A television of up to 35 kg may stand on the front edge of a cabinet's top, midway over a closed compartment. The top is 18 mm MDF, glued up bare and painted afterwards, and spans 521 mm there between two upright boards. The door below has a gap of only 2 mm, and the top must not close it. Please design a stiffener for this place.

Three 8 mm dowels stand 18 mm down from the top's underside, 45 mm behind the case front: one at mid-span and one 160 mm to each side.

Keep clear of the door. Its heel swings back to 30 mm behind the case front. Hinge plates on one upright start 35 mm below the top. The piece is hidden while the door is shut, but seen and touched when it is open. 1,600 a year.

Height pays most in a beam, and the hinge plates allow 35 mm, so the rail is 30 mm high and 18 mm thick. It is oak, with the grain along its length, about four times as stiff as MDF.

Glued to the top, it works together with it. With a 100 mm strip of the top counted in, the section is worth about 190,000 mm⁴ of oak. The sag is 350 × 521³ / (48 × 11,000 × 190,000) = 0.5 mm, which leaves room for creep within the 2 mm.

Centred on the dowels, its front face lies 36 mm behind the case front, 6 mm clear of the door's heel. It is 520.8 mm long, so it drops between the uprights without force.

The rail is sawn from a planed strip with both front edges eased by 1 mm. A jig bores the three 8 mm holes 19 deep, 1 mm more than the dowels.

CAD program (FreeCAD, mm):

```python
"""Bay rail, the right way up. The origin is at the middle dowel, on the top's underside, 45 mm behind the case front; y runs to the back."""

import FreeCAD as App
import Part
from FreeCAD import Vector

LENGTH = 1600
TUBE, LEG_PLAY = 20, 3                      # a steel leg stands at each end of the case, with a gap between
CASE_W = LENGTH - 2 * (TUBE + LEG_PLAY)
BOARD = 18
INNER_W = CASE_W - 2 * BOARD
BAY = 440                                   # the open bay
CLOSED_BAY = (INNER_W - BAY) / 2 - BOARD
EASE = 1                                    # on lippings, rails, battens and doors; other edges are broken by sanding
TOP_RAIL_H, RAIL_PLAY = 30, 0.2
DOWEL_D = 8
DOWEL_L = 30
DOWEL_IN_FACE, DOWEL_ROOM = 12, 1
EDGE_HOLE = DOWEL_L - DOWEL_IN_FACE + DOWEL_ROOM
RAIL_DOWELS_X = (-160, 0, 160)


def bore(points, d, deep):
    """Flat-bottomed holes into the face that lies in the plane z = 0."""
    return [Part.makeCylinder(d / 2, deep, Vector(x, y, -deep)) for x, y in points]


def eased(thick, high):
    """Corners of a strip's section, with both front edges eased."""
    return [(thick, 0), (thick, high), (EASE, high), (0, high - EASE), (0, EASE), (EASE, 0)]


def strip(length, thick, high):
    """Solid oak along x, with its front at y = 0."""
    points = [Vector(-length / 2, y, z) for y, z in eased(thick, high)]
    section = Part.Face(Part.makePolygon(points + points[:1]))
    return section.extrude(Vector(length, 0, 0))


bay = CLOSED_BAY

rail = (
    strip(bay - RAIL_PLAY, BOARD, TOP_RAIL_H)
    .translated(Vector(0, -BOARD / 2, -TOP_RAIL_H))
    .cut(bore([(x, 0) for x in RAIL_DOWELS_X], DOWEL_D, EDGE_HOLE))
)

result = rail
Part.show(result)
```
